The side of a service cart opens here for work on battery and electronics. Sizes are from the middle of the opening's lower edge, on the outer face.

- Opening: 650 mm wide, 500 high, between painted steel skins, with a deck above and a steel base plate below.
- Two screw heads, 9.5 mm across, stand on the base plate 130 mm each side of the middle and 14 mm behind the outer face. They can locate the foot.
- Two bought snap-in latches catch the frame. Each needs a cut-out 88 × 112 mm, centred 204 mm to each side and 428 up.
- A wheel turns 23 mm behind the outer face, up to 100 mm each side of the middle. Frame posts stand as deep from 265 mm outward.
- It must come right off, without tools.
- 80 a year.

A hinge would keep the door in the way, so it lifts off: the foot drops over the two screw heads and the latches hold the top.

It is 1.5 mm DC01, laser cut, bent at the foot and powder coated to match the skins. At 647 × 498.5 mm it leaves a 1.5 mm seam at both sides and the top. The foot is bent in along its whole length, which stiffens the edge that people knock. This flange goes only 12 mm deep and so stays 11 mm clear of wheel and posts.

At the two screws it widens into lugs, 36 mm wide and 23 deep. They sit outside the wheel's 100 mm. Their 10.5 mm holes drop over the 9.5 mm heads with enough play to tip the door in. The latch cut-outs have 4 mm corners and leave 14.5 mm of sheet above them.

CAD program (build123d, mm):

```python
"""Door. In the plane of its outer face: x along the cart, y up from its foot, z inward."""

from build123d import *

ADD, CUT = Mode.ADD, Mode.SUBTRACT
CART_W = 586
DECK_TOP = 550
DECK_T = 8
SKIN_Z = 42
SKIN_T = 1.5
DECK_Z = DECK_TOP - DECK_T


def point(frame, at):
    return tuple((frame * Pos(*at)).position)


def way(frame, along):
    return tuple((frame * Pos(*along)).position - frame.position)


def half_section(points, plane=Plane.XZ):
    with BuildSketch(plane) as section:
        Polygon(*points, align=None)
    return section.sketch


def rods(places, along, d, length, mode=ADD):
    with Locations(*[Plane(at, z_dir=along).location for at in places]):
        Cylinder(d / 2, length, align=(Align.CENTER, Align.CENTER, Align.MIN), mode=mode)


def fold_frames(run, t):
    """run: flat, angle, flat, ... Frames at the start of each flat: x along it, z off its underside. The inner radius is t."""
    frames = [Location()]
    for flat, angle in zip(run[::2], run[1::2]):
        pivot = 2 * t if angle > 0 else -t
        frames.append(frames[-1] * Pos(flat, 0, pivot) * Rot(0, -angle, 0) * Pos(0, 0, -pivot))
    return frames


def bend(frame, width, t, angle):
    edge = half_section([(-width / 2, 0), (width / 2, 0), (width / 2, t), (-width / 2, t)], Plane.YZ)
    revolve(frame * edge, Axis(point(frame, (0, 0, 2 * t if angle > 0 else -t)), way(frame, (0, -angle, 0))), abs(angle))


SEAM_X = 325
SEAM_GAP = 1.5
LATCH_HOLE = (88, 112)
LATCH_X = 204
LATCH_Z = 470
DOOR_L, DOOR_H, DOOR_PIN_X, DOOR_PIN_Y = 2 * (SEAM_X - SEAM_GAP), DECK_Z - SKIN_Z - SEAM_GAP, 130, 279


def pierce(places, d):
    with Locations(*[at[:2] for at in places]):
        Circle(d / 2, mode=CUT)


def flange_on(frame, length, t, reach, holes):
    """A flange bent up at right angles from the edge at frame; holes are (from the bend's end, across, diameter)."""
    bend(frame, length, t, 90)
    with BuildSketch(Plane(frame * fold_frames((0, 90, 0), t)[1])) as flat:
        Rectangle(reach, length, align=(Align.MIN, Align.CENTER))
        for along, across, d in holes:
            pierce([(along, across)], d)
    extrude(flat.sketch, t)


DOOR_FLANGE, DOOR_LUG, DOOR_HOLE = 9, (36, 20), 10.5  # the flange ends 11 short of wheel and posts; two lugs drop over screw heads in the base plate

with BuildPart() as door:
    with BuildSketch():
        with Locations((0, 2 * SKIN_T)):
            Rectangle(DOOR_L, DOOR_H - 2 * SKIN_T, align=(Align.CENTER, Align.MIN))
        with Locations((-LATCH_X, LATCH_Z - SKIN_Z), (LATCH_X, LATCH_Z - SKIN_Z)):
            RectangleRounded(*LATCH_HOLE, 4, mode=CUT)
    extrude(amount=SKIN_T)
    flange_on(Pos(0, 2 * SKIN_T, 0) * Rot(0, 0, -90), DOOR_L, SKIN_T, DOOR_FLANGE, [])
    for x in (-DOOR_PIN_X, DOOR_PIN_X):
        flange_on(Pos(x, 2 * SKIN_T, 0) * Rot(0, 0, -90), DOOR_LUG[0], SKIN_T, DOOR_LUG[1], [])
        rods([(x, 0, CART_W / 2 - DOOR_PIN_Y)], (0, 1, 0), DOOR_HOLE, SKIN_T, CUT)

result = door.part
```
